This part guides the cotton wick of a kerosene burner, 22 mm wide and 2.5 mm thick, from the font to the flame. z = 0 is the burner's seat on the font, and the wick's mid-plane is y = 0.

The burner's floor, to which the tube must be sealed, lies at z = -9.5 to -9.1. Above the flame's root is a dome, whose flame slot starts at z = 39; the root should stand about 5 mm below that. Two toothed wheels, 10 mm across and 0.8 mm thick, work on the wick from behind at x = ±6. Their axis is at y = 5.25, z = 4.6, and they need a firm backing opposite. At assembly they enter 2.2 mm above that height and are then lowered. A closed chamber surrounds them up to z = 12. A vent tube, 2 mm across, stands against the middle of the wick tube's front wall from z = -10.5 to 29.5.

Flame must not creep down beside the wick. The top gets hot, the rest is wet with kerosene. We make 50,000 burners yearly.

Flame stays out if the wick fills the tube, so the bore is 22.4 × 2.6 mm: 0.4 mm of play in width and 0.1 mm in thickness. A round-ended section suits folding round a mandrel. I use 0.4 mm brass strip, pierced and blanked flat, then folded.

The seam runs down the middle of the front wall, between the tracks of the two wheels, and is braze-welded from end to end so that it neither leaks nor opens near the flame. That same front wall backs the wick against the teeth. The braze must be dressed flush on both faces: outside, the vent lies against it, and inside, the wick has only 0.1 mm of play.

The tube runs from z = -10.5, which is 1 mm through the floor for a solder fillet, up to z = 34, 5 mm below the flame slot.

The two slots at the back are 1.5 mm wide for 0.8 mm wheels. A wheel in place reaches z = 8.1 where it crosses the wall, and 10.3 while it is being put in, so the slots run up to 11. They stay inside the closed chamber.

The model, in CadQuery:

```python
"""Wick tube. Its seam, in the middle of the front wall, is braze-welded shut from end to end."""

import cadquery as cq

SHEET = 0.4
BASE_FLOOR = -9.5
WICK_W = 22
WICK_T = 2.5
TUBE_W, TUBE_T = WICK_W + 2 * SHEET + 0.4, WICK_T + 2 * SHEET + 0.1
TUBE_Z = (BASE_FLOOR - 1, 34)
WHEEL_SLOT_W, WHEEL_SLOT_Z = 1.5, (0.2, 11)
WHEEL_PITCH = 12
WHEEL_X = (-WHEEL_PITCH / 2, WHEEL_PITCH / 2)

tube = (
    cq.Workplane("XY", origin=(0, 0, TUBE_Z[0]))
    .slot2D(TUBE_W, TUBE_T)
    .slot2D(TUBE_W - 2 * SHEET, TUBE_T - 2 * SHEET)
    .extrude(TUBE_Z[1] - TUBE_Z[0])
)
wheel_slots = (
    cq.Workplane("XZ")
    .pushPoints([(x, sum(WHEEL_SLOT_Z) / 2) for x in WHEEL_X])
    .slot2D(WHEEL_SLOT_Z[1] - WHEEL_SLOT_Z[0], WHEEL_SLOT_W, angle=90)
    .extrude(-TUBE_T)
)

result = tube.cut(wheel_slots)
```
